The base of an electric standing wheelchair has two sloping side beams, and this part alone joins them near the rear wheels. It also carries the battery tray and passes cables from both beams into it.

Requirements, measured from the chair's middle:
- The beams are aluminium, 60 mm deep; their inner faces stand 225 mm to each side. The joint is permanent.
- Each beam has a 25 mm cable hole at mid-depth, which must open into this part.
- The tray lies flat on top. Its four M5 screws come from above, 85 and 180 mm to each side.
- Cables rise into the tray 135 mm to each side, through grommets for 25 mm holes.
- If one front wheel hangs free, the beams twist this part with 145 N m.
- Indoor use, with some rain. 500 a year.

The load is mainly twist, so I want a closed section, and a hollow one is also the cable duct. A 60 × 60 × 2 box tube in 6061-T6 sees 145,000 / (2 × 58² × 2) = 11 MPa. It twists about 0.4 degrees over its length. Its depth equals the beams', so top and bottom faces run into theirs and flat gussets can tie the corners close to both.

It is sawn square to 450 mm, the distance between the beams, and welded. The open ends meet the beams' cable holes, so no further duct is needed.

A 2 mm wall holds only two and a half turns of an M5 thread. The four tray holes are therefore 7 mm, for blind rivet nuts, and countersunk so that the nuts' heads don't hold the tray off. Two 25 mm holes for the cables go through the top wall only; the bottom stays whole.

CAD program (CadQuery, mm):

```python
"""Cross tube."""

import cadquery as cq

SIDES = (-1, 1)
RIVET_NUT, RIVET_HEAD = {4: (6, 10, 4.5), 5: (7, 12, 5.5)}, 1  # hole, length and thread; height of the countersunk head
BEAM_H = 60
Y_BEAM = 225
CROSS_W = 60
CROSS_H = BEAM_H
CROSS_WALL = 2
CABLE_HOLE = 25
Y_CABLE_HOLE = 135
Y_TRAY_SCREWS = (-180, -85, 85, 180)


def box_tube(h, w, wall, r, start, end):
    """Box section along x, h along y and w along z."""
    bore = cq.Workplane("YZ", origin=(start, 0, 0)).rect(h - 2 * wall, w - 2 * wall).extrude(end - start)
    if r > wall:
        bore = bore.edges("|X").fillet(r - wall)
    return (
        cq.Workplane("YZ", origin=(start, 0, 0))
        .rect(h, w)
        .extrude(end - start)
        .edges("|X")
        .fillet(r)
        .cut(bore)
    )


def rivet_holes(body, d, depth, points):
    """Countersunk holes down from the workplane for blind rivet nuts."""
    hole = RIVET_NUT[d][0]
    return body.pushPoints(points).cskHole(hole, hole + 2 * RIVET_HEAD, 90, depth)


tube = box_tube(CROSS_W, CROSS_H, CROSS_WALL, CROSS_WALL, -Y_BEAM, Y_BEAM)
top = cq.Plane(origin=(0, 0, CROSS_H / 2), xDir=(1, 0, 0), normal=(0, 0, 1))
tube = rivet_holes(cq.Workplane(top).add(tube), 5, CROSS_WALL, [(y, 0) for y in Y_TRAY_SCREWS])
tube = (
    cq.Workplane(top)
    .add(tube)
    .pushPoints([(s * Y_CABLE_HOLE, 0) for s in SIDES])
    .hole(CABLE_HOLE, CROSS_H / 2)
)

result = tube
```
